To keep a pool cleaner upright, a steel slug of 25 mm diameter and 32 mm length, 123 g, has to hang outside its body with its centre 40 mm from a socket face, its axis tilted 9° to that face. The slug must stay dry at 2.5 m in chlorinated water, and two end caps with 8 mm spigots of about 25.5 mm diameter will be welded on for that.

The body closes in two halves round whatever enters the socket. The socket has a slot of 24.3 × 3.3 mm through a lip 3.2 mm thick, then a pocket of 26.6 × 15.2 mm. In the pocket, 11.8 mm from the face, two pairs of posts 16 mm apart, 7.6 mm in diameter in one half and 9.2 mm in the other, close to 3 mm, each with a 2.9 mm screw through it. The weight must not rattle. 30,000 a year are needed.

Capsule and arm are one ASA moulding, split through the arm, with a core drawn from each end of the capsule. The capsule is 30 mm in diameter and 49 mm long. Its bore opens from 25.3 mm in the middle to 25.8 at the ends, so both cores draw, and at least 2.1 mm of wall is left for the weld.

The arm is a 3 mm web with three cross ribs, 18 mm wide, which end on the socket's face. Behind the lip a T-shaped root, 26 × 14 mm, keeps the arm from pulling out. It needs play to go in, so a 3 mm tongue runs on between the posts, and the screws clamp it there to stop any rattle.

With a plain tongue the arm would also go in turned end for end, which puts the slug 12.5 mm out along the face and its axis 18° out. So a key, a rib 8 mm long, stands on one side of the tongue, between the thinner posts, which leave it 8.4 mm. Turned, it meets the thicker posts, which leave only 6.8 mm, and holds the body's halves 5.5 mm open, so that the arm fits one way only.

The weak place is the tongue, 25 × 3 mm, where the posts grip it. With the cleaner on its side in air, the 1.4 N of slug, capsule and caps at about 48 mm bends it with 1.8 MPa.

The part in CadQuery (millimetres):

```python
"""Weight holder.

The origin is the capsule's centre, with x along its bore and y toward the socket's face, whose middle is at y = 40.
"""

import math
import cadquery as cq

DRAFT = math.tan(math.radians(1))
CORE_DRAFT = math.tan(math.radians(0.55))
SCREW_CLEAR = 3.5
ARM_RIBS, ARM_PITCH, ARM_HALF, ARM_WEB, ARM_RIB_T = 3, 13.5, 9, 3, 2.8
SOCKET_UP, SOCKET_TILT = -47.5, 9
SOCKET_LIP, ROOT_T, ROOT_PLAY = 3.2, 3.2, 0.15
TONGUE_SCREWS, TONGUE_BOSS_R = [(-8, 11.8), (8, 11.8)], 3.8  # from the socket's face
KEY_W = 8  # fits between the thinner posts, which are on the side of +z
CAPSULE_UP = -87.5
CAPSULE_R = 15
CAPSULE_HALF = 24.5
SLUG_D = 25


def tapered(plane, x, y, length, width, high, draft=DRAFT):
    """An oblong raised from the plane, narrowing by the draft."""
    inset = 2 * high * draft
    return (
        cq.Workplane(plane)
        .center(x, y)
        .rect(length, width)
        .workplane(offset=high)
        .rect(length - inset, width - inset)
        .loft(ruled=True)
    )


# the face that the weight's arm stands on
socket = cq.Plane.XY(origin=(0, SOCKET_UP - CAPSULE_UP, 0)).rotated((0, 0, SOCKET_TILT))
SOCKET_HALF, ROOT_HALF = (ARM_RIBS - 1) * ARM_PITCH / 2 + 2.5, 7
CAPSULE_BORE_R = SLUG_D / 2 + 0.15

span = (ARM_RIBS - 1) * ARM_PITCH
holder = tapered("XY", 0, 25, span, 50, ARM_WEB / 2)
for k in range(ARM_RIBS):
    holder = holder.union(tapered("XY", (k - (ARM_RIBS - 1) / 2) * ARM_PITCH, 25, ARM_RIB_T, 50, ARM_HALF))
holder = holder.cut(tapered(socket, 0, 10, 60, 20, 20, -CORE_DRAFT))

# T-shaped root, which the body halves close on
holder = holder.union(tapered(socket, 0, SOCKET_LIP / 2, 2 * SOCKET_HALF - 8, SOCKET_LIP + 2, ARM_WEB / 2))
holder = holder.union(
    tapered(socket, 0, SOCKET_LIP + ROOT_PLAY + ROOT_T / 2, 2 * SOCKET_HALF - 6, ROOT_T, ROOT_HALF)
)

# its tongue is clamped between two pairs of posts, so that the weight can't rattle
reach = TONGUE_SCREWS[0][1] + TONGUE_BOSS_R + 0.4
holder = holder.union(
    tapered(socket, 0, (SOCKET_LIP + 1 + reach) / 2, 2 * SOCKET_HALF - 7, reach - SOCKET_LIP - 1, ARM_WEB / 2)
)
pin = cq.Solid.makeCone(SCREW_CLEAR / 2, SCREW_CLEAR / 2 + ARM_WEB * DRAFT, ARM_WEB)
holder = holder.cut(cq.Workplane(socket).pushPoints(TONGUE_SCREWS).eachpoint(lambda loc: pin.moved(loc), True))
holder = holder.mirror("XY", union=True)

# a key on one side only: with the arm turned end for end, it lands on the thicker posts, and the body can't close
holder = holder.union(tapered(socket, 0, TONGUE_SCREWS[0][1], KEY_W, ARM_RIB_T, ROOT_HALF))

holder = holder.union(cq.Workplane("ZY").cylinder(2 * CAPSULE_HALF, CAPSULE_R))
mouth = CAPSULE_BORE_R + CAPSULE_HALF * CORE_DRAFT
bore = (
    cq.Workplane("XZ")
    .polyline([
        (-CAPSULE_HALF, 0),
        (-CAPSULE_HALF, mouth),
        (0, CAPSULE_BORE_R),
        (CAPSULE_HALF, mouth),
        (CAPSULE_HALF, 0),
    ])
    .close()
    .revolve(360, (0, 0, 0), (1, 0, 0))
)

result = holder.cut(bore)
```
